- Clamps a ball bearing's outer ring against a shoulder in a stainless housing, and backs the springs of a second bearing.
- Datum: the clamped bearing's face; distances run toward the open end, from which the part is fitted.
- Bearing: seat bore 40 mm, up to 0.9. Press only on its face between 34.6 and 38.8 mm diameter; shield and inner ring must stay free.
- Housing thread: M42 × 1, from 3.4 to 11.4. Between seat and thread, from 0.9 to 3.4, runs a groove of 42.4 mm diameter. The bore beyond is 42 mm.
- Wave washers, 41.6 × 35 mm, rest on the part's far end at 14.6.
- A sleeve of 22 mm diameter turns through the middle. Before the shaft is fitted, the part must keep it roughly in line.
- Load: the clamped bearing pushes toward the open end with up to 675 N; the washers push the other way with 375 N.
- In air, up to 90 °C. Yearly need: 300.

A fine thread in stainless steel invites galling, so the ring is brass C360. Thread and clamping face are turned in one chucking, so that it bears squarely on the bearing.

A nose of 39.5 mm enters the 40 mm seat. Behind its face, a 35 mm recess keeps clear of shield and inner ring. At the other end a 4 mm web remains, with a 23 mm bore: 0.5 mm round the sleeve, enough to run free and still hold it in line.

The web also takes four 3.2 mm holes on a 30 mm circle for a pin spanner. They lie inside the washers' 35 mm bore, so the springs rest on an unbroken face.

Tightened to 15 Nm, the ring clamps with roughly 15 / (0.2 × 0.042) = 1,800 N, well above the net 300 N that pushes it back. That holds at 20 °C. At 90 °C the housing outgrows bearing and ring by 70 × (15.4 × 17.2 − 12 × 12 − 3.4 × 20.5) × 10⁻⁶ = 0.004 mm, which can use up the whole clamp. The thread still stops the bearing, but friction may no longer keep the ring from turning, so it must be fitted with thread locker.

CAD program (build123d, mm):

```python
"""Lock ring. Drawn from the washers' end, at z = 0, up to the bearing's face, at z = LOCK_L = 14.6: opposite to the brief's distances.

Sizes _Z run from the housing's open end toward the bearing.
"""

import math
from build123d import *

BREAK = 0.2
ROOT_R = 0.4
M42 = 42
AIR_L = 30
FLANGE_T = 15
VACUUM_L = 30
LIP_T = 2
RECESS_DEPTH = 6
MOUNT_Z = AIR_L + FLANGE_T
HOUSING_L = MOUNT_Z + VACUUM_L
RECESS_Z = HOUSING_L - RECESS_DEPTH
LIP_Z = RECESS_Z - LIP_T
TEETH = 8
TOOTH_W = 0.3
TOOTH_GROOVE_W = 0.7
MAGNET_T = 2
TOOTH_PITCH = TOOTH_W + TOOTH_GROOVE_W
POLE_W = TEETH * TOOTH_PITCH - TOOTH_GROOVE_W
POLE_Z = LIP_Z - 2 * POLE_W - MAGNET_T
LOCATING_W = 12
BEARING_W = 13
WAVE_WASHERS = 5
WAVE_T = 0.5
WAVE_H = 1.8
LOCK_BORE, LOCK_WEB_T, LOCK_RECESS_D = 23, 4, 35  # the web holds the sleeve in line until the shaft is in
LOCK_NOSE_D, LOCK_NOSE_L, THREAD_EDGE = 39.5, 2, 0.7
PEG_HOLES, PEG_HOLE_D, PEG_PCD = 4, 3.2, 30  # for a tubular pin spanner
POLE_SPACER_L = 1.6
STACK_PLAY = 0.4  # between the clamped bearing and the magnetic seal behind it, so that neither clamp nor thrust reaches the seal
OUTER_BEARING_Z = 5
WAVE_Z = OUTER_BEARING_Z + BEARING_W
LOCK_Z = WAVE_Z + WAVE_H + (WAVE_WASHERS - 1) * WAVE_T
SHOULDER_Z = POLE_Z - POLE_SPACER_L - STACK_PLAY
INNER_BEARING_Z = SHOULDER_Z - LOCATING_W
LOCK_L = INNER_BEARING_Z - LOCK_Z


def half_section(*corners):
    """The sketch of a turned piece, from its corners as (diameter, z)."""
    with BuildSketch(Plane.XZ) as half:
        Polygon(*[(d / 2, z) for d, z in corners], align=None)
    return half.sketch


def rims(piece, *corners):
    """The round edges of a turned piece at these (diameter, z)."""
    circles = piece.edges().filter_by(GeomType.CIRCLE)
    return [min(circles, key=lambda e: math.dist((2 * e.radius, e.arc_center.Z), corner)) for corner in corners]


def facing_air(z):
    return Plane((0, 0, z), x_dir=(1, 0, 0), z_dir=(0, 0, -1))


nose_z = LOCK_L - LOCK_NOSE_L
with BuildPart() as ring:
    revolve(half_section((LOCK_BORE, 0), (M42, 0), (M42, nose_z), (LOCK_NOSE_D, nose_z), (LOCK_NOSE_D, LOCK_L),
                         (LOCK_RECESS_D, LOCK_L), (LOCK_RECESS_D, LOCK_WEB_T), (LOCK_BORE, LOCK_WEB_T)), Axis.Z)
    chamfer(rims(ring, (M42, 0), (M42, nose_z)), THREAD_EDGE)
    chamfer(rims(ring, (LOCK_BORE, 0), (LOCK_NOSE_D, LOCK_L), (LOCK_RECESS_D, LOCK_L)), BREAK)
    fillet(rims(ring, (LOCK_NOSE_D, nose_z), (LOCK_RECESS_D, LOCK_WEB_T)), ROOT_R)
    with Locations(facing_air(0)), PolarLocations(PEG_PCD / 2, PEG_HOLES):
        Hole(PEG_HOLE_D / 2)

result = ring.part
```
